The tiller of a pallet truck swings up and down on this part, through 70 degrees, many times a shift.

- On the tiller: two cheeks, each 6 mm thick with a 16 mm hole, their outer faces 78 mm apart.
- On the steering head, between the cheeks: two lugs with plain bushes of 16 mm bore, 12 long, centred 26 mm each side of the middle.
- Worst load: someone pulls with 300 N, 650 mm up, against the end stop, which lies only 22 mm from this axis. That puts about 9 kN across the part.
- Both outer sides are open. It must come out without damage, so that the tiller can be taken off.
- Indoor use, dry, no regreasing.
- 25 a year.

The 16 mm bushes set the diameter, so I check that it is enough. Each side takes 4.5 kN, with 10 mm between the middles of cheek and lug: 45 N m on 398 mm3 is 113 MPa. C45 bears that without hardening.

I turn it from bar with a 15.95 mm shank, 0.05 under the bore, so it runs freely. A head of 22 x 4 mm bears on one cheek. At the other end a DIN 471 circlip sits in a groove of 15.2 x 1.1 mm. The groove starts 78.2 mm from the head, which leaves 0.2 of play over the cheeks, and the clip comes off with pliers. A 1 mm chamfer leads the end through the four holes. The surface is blackened.

The model, in build123d:

```python
"""Tiller pin. Its head bears on a cheek at z = 0 and its shank points to -z, so the middle between the lugs lies at z = -39."""

import math
from build123d import *

PLAY = 0.05
CIRCLIP = {8: (7.6, 0.8), 16: (15.2, 1), 20: (19, 1.2), 25: (23.9, 1.2)}  # DIN 471: groove, thickness
TILLER_PIN = 16
TILLER_SECTION = (60, 66)
TILLER_CHEEK_T = 6


def outline(*points):
    """A face through corners (u, v) or (u, v, radius)."""
    spots, runs = [Vector(*p[:2]) for p in points], []
    for k, p in enumerate(points):
        back, on = (spots[k - 1] - spots[k]).normalized(), (spots[(k + 1) % len(spots)] - spots[k]).normalized()
        r, half = p[2] if len(p) > 2 else 0, math.radians(back.get_angle(on)) / 2
        runs.append((spots[k] + back * r / math.tan(half), spots[k] + (back + on).normalized() * r * (1 / math.sin(half) - 1), spots[k] + on * r / math.tan(half)) if r else (spots[k],))
    edges = []
    for run, following in zip(runs, runs[1:] + runs[:1]):
        edges += [Edge.make_three_point_arc(*run)] if len(run) > 1 else []
        edges += [Edge.make_line(run[-1], following[0])] if (run[-1] - following[0]).length > 1e-6 else []
    face = Face(Wire(edges))
    return face if face.normal_at().Z > 0 else -face


def section(*points):
    """The half section of a round piece about z, through (diameter, z) or (diameter, z, radius)."""
    return Plane.XZ * outline(*[(p[0] / 2, *p[1:]) for p in points])


d = TILLER_PIN
grip = TILLER_SECTION[1] + 2 * TILLER_CHEEK_T + 0.2
lip = 3

(groove, clip), shank, head = CIRCLIP[d], d - PLAY, d + 2 * lip
slot, end = -grip - clip - 0.1, -grip - clip - 3
with BuildPart() as pin:
    revolve(section((0, 4), (head - 2, 4), (head, 3), (head, 0), (shank, 0), (shank, -grip), (groove, -grip), (groove, slot), (shank, slot), (shank, end + 1), (shank - 2, end + 0), (0, end)))

result = pin.part
```
